- Visible ring round the status light on top of a garden robot; with its neighbours it must form a rain-tight roof over a circuit board.
- Datum: the cap's axis, z 0 on the deck that carries the board (mm).
- Drum: its rim is at z 15, 103 in radius. The deck is 2.5 thick and has six 8 mm drains at 80 radius, at 0°, 60° and so on.
- Light guide: a glowing band from 56 to 60 radius, top at z 21. A ledge outside it, at z 18.5, reaches to 63 radius.
- Circuit board: 63 radius, on the deck, with a conformal coat.
- Three 3.5 mm thread-forming screws come up through the deck at 78 radius, at 90°, 210° and 330°, and reach 7 above it.
- Sun, rain, hose jets; silver appearance. One per machine, 60,000 a year.

The silver look comes from paint, so the plastic beneath needs to mould cleanly and take paint well: ABS, about 2.5 mm thick.

The ring starts 0.2 mm above the drum and overhangs it by 1.5 mm, so rain drips outside. From there it rises to a ridge at z 25.5 and 77 mm radius, then falls to the light guide at z 21. The double slope makes a thin ring stiff. Its cost is that rain can stand inside the ridge, so a clip or a loose lap won't do. The inner edge has a flat underside 2.5 mm wide that is bonded all round to the guide's ledge. The gap over the drum stays open: a hose jet can drive some water through it, which leaves by the deck's drains.

Three bosses run from the ridge down to the deck. The screws pull on them directly and don't bend the rim. At 78 mm radius they clear the circuit board. But where they meet the ridge their walls are 2.7 mm thick under a skin of 2.4 mm. Anything over about 60% of the skin tends to leave sink marks, and silver paint shows them. So the skin's underside has a groove 2 mm wide and 0.8 mm deep round each boss, and each screw hole runs 23.3 mm up, far past its screw. Both leave 1.6 mm of skin at the thinnest. That takes plastic out of the joint, but the bosses' walls stay 2.7 mm thick. Painted samples must show whether that is enough.

CAD program (CadQuery, mm):

```python
"""Cap ring, about the cap's axis. Heights count from the ground under the robot: the deck, z 0 in the brief, is at z 262 here."""

import math
import cadquery as cq

DRAFT = 0.8  # degrees, on moulded walls
TRIM = 2.5  # the ring's wall
MIDDLE = (3.5, 2.8, 3.9, 7.2)
PILOT_DEPTH = 12
DRUM_TOP = 277
DRUM_DECK = 262
CAP_R = 104.5
CAP_RIM_Z = 280.5
CAP_RIDGE_R = 77
CAP_TOP = 287.5
GLOW_R = 60
CAP_FACE_Z = 283
CAP_PLAY = 0.5
CAP_SCREW_R = 78
GLOW_LEDGE = 2.5
BOSS_GROOVE = (12, 0.8)  # in the skin round each boss's foot, against sink marks: outside diameter and depth


def slope(degrees=DRAFT):
    return math.tan(math.radians(degrees))


def polar(r, degrees, x=0, y=0):
    return x + r * math.cos(math.radians(degrees)), y + r * math.sin(math.radians(degrees))


def cone(z0, z1, d, draft=DRAFT):
    """A round of diameter d at z0 that narrows toward z1."""
    return turned([(0, z0), (d / 2, z0), (d / 2 - abs(z1 - z0) * slope(draft), z1), (0, z1)])


def boss(tip, root, screw):
    """A screw boss, which widens from its tip to its root."""
    return cone(tip, root, screw[3], -DRAFT)


def pilot(mouth, screw, depth, reach=PILOT_DEPTH + 0.5):
    """The hole of a thread-forming screw; past the screw's reach it has draft."""
    r = screw[1] / 2
    end = r - (depth - reach) * slope(1)
    return turned([(0, mouth - 0.01), (r, mouth - 0.01), (r, mouth + reach), (end, mouth + depth), (0, mouth + depth)])


def turned(points):
    """Half a section (radius, z), revolved about the z axis."""
    return cq.Workplane("XZ").polyline(points).close().revolve(360, (0, 0, 0), (0, 1, 0))


def cap_screws():
    return [polar(CAP_SCREW_R, a) for a in (90, 210, 330)]


inner = GLOW_R + CAP_PLAY
groove, deep = BOSS_GROOVE
ring = turned([
    (CAP_R, DRUM_TOP + 0.2),
    (CAP_R - 0.03, CAP_RIM_Z - 0.8),
    (CAP_R - 1, CAP_RIM_Z),
    (CAP_RIDGE_R, CAP_TOP),
    (inner, CAP_FACE_Z),
    (inner, CAP_FACE_Z - TRIM),
    (inner + GLOW_LEDGE, CAP_FACE_Z - TRIM),
    (CAP_RIDGE_R, CAP_TOP - TRIM),
    (CAP_R - TRIM, CAP_RIM_Z - 2.1),
    (CAP_R - TRIM + 0.1, DRUM_TOP + 0.2),
])

# The grooves follow the skin's sloping underside; the bosses then stand in them, and their holes go as much deeper
room = turned([
    (inner + GLOW_LEDGE, DRUM_TOP),
    (CAP_R - TRIM, DRUM_TOP),
    (CAP_R - TRIM, CAP_RIM_Z - 2.1 + deep),
    (CAP_RIDGE_R, CAP_TOP - TRIM + deep),
    (inner + GLOW_LEDGE, CAP_FACE_Z - TRIM + deep),
])
for x, y in cap_screws():
    ring = (
        ring
        .cut(room.intersect(cone(CAP_RIM_Z, CAP_TOP, groove).translate((x, y, 0))))
        .union(boss(DRUM_DECK, CAP_TOP - 1.5, MIDDLE).translate((x, y, 0)))
        .cut(pilot(DRUM_DECK, MIDDLE, CAP_TOP - 3 + deep - DRUM_DECK).translate((x, y, 0)))
    )

result = ring
```
